A transformer's input leads end at an inverter board, where each is soldered into a 2.5 mm plated hole in 1.6 mm laminate. Design the end of the lead.

The lead is a twisted bundle of five copper strands, 0.6 mm each and 0.8 mm over their insulation, in a sleeve 2.6 mm across. Take the sleeve's end as datum: it stops against the board, and the conductor must go on at least 5 mm to show beyond the far side for soldering. It is pushed in by hand, so no strand may splay.

Current is 7.3 A in pulses at 100 kHz. This is mains-side metal, but everything on the output side is more than 25 mm away. Volume: 200,000 a year.

No ferrule is needed: the strands are stripped, twisted and dipped until solder has wicked through, which makes one stiff end that cannot splay in the hole.

Five 0.6 mm strands lie in a ring about 1.6 mm across. With solder over them the tip is 2.0 mm, which leaves 0.25 mm all round in the 2.5 mm hole, enough for hand entry and for solder to flow. The copper is 1.41 mm², so 7.3 A gives 5.2 A/mm².

The tip is 7 mm long. With the sleeve against the 1.6 mm board, 5.4 mm shows beyond it. The strands make one full turn over that length, which keeps them together in the dip. Their ripple stays visible as five grooves 0.25 mm deep, and solder fills the gap in the middle.

The sleeve alone is not a sure stop. At 2.6 mm it overlaps the 2.5 mm hole by only 0.05 mm all round, and a hole 0.1 mm oversize leaves nothing, so a push by hand can carry insulation into the hole and spoil the joint. So a second piece of heat-shrink, 5 mm long, is shrunk over the sleeve as a collar, flush with its end. Its wall is at least 0.3 mm once shrunk, which brings the sleeve to at least 3.2 mm across. That overlaps the board by 0.35 mm all round, or 0.3 mm at the oversize hole, and leaves the tip as it is. Sleeve and collar are pieces of their own, fitted to the lead, so the model below is the tip alone.

The model, in FreeCAD:

```python
"""Lead tip. The stripped end of a flying lead: five strands, twisted one turn; solder fills the gap in their middle."""

import FreeCAD as App
import Part
from FreeCAD import Vector

PRIMARY_STRANDS = 5
TIP_D, TIP_L, TIP_GROOVE = 2, 7, 0.25  # over the solder
TIP_GAP = 0.4  # between the strands before they are dipped
# The sleeve and its collar, pieces of their own, end at z = 0
soldered = True

outline = Part.BSplineCurve()
outline.interpolate(
    Points=[App.Rotation(Vector(0, 0, 1), i * 180 / PRIMARY_STRANDS).multVec(Vector(TIP_D / 2 - i % 2 * TIP_GROOVE, 0, 0))
            for i in range(2 * PRIMARY_STRANDS)],
    PeriodicFlag=True)
strands = Part.Wire([outline.toShape()])

# a straight sweep, turned by a left-handed helix of one turn
spine = Part.Wire([Part.makeLine(Vector(0, 0, 0), Vector(0, 0, TIP_L))])
helix = Part.makeHelix(TIP_L, TIP_L, TIP_D / 2, 0, True)
sweep = Part.BRepOffsetAPI.MakePipeShell(spine)
sweep.setAuxiliarySpine(helix, False, 0)
sweep.add(strands)
sweep.build()
sweep.makeSolid()
tip = sweep.shape()
if not soldered:
    tip = tip.cut(Part.makeCylinder(TIP_GAP / 2, TIP_L))

result = tip
Part.show(result)
```
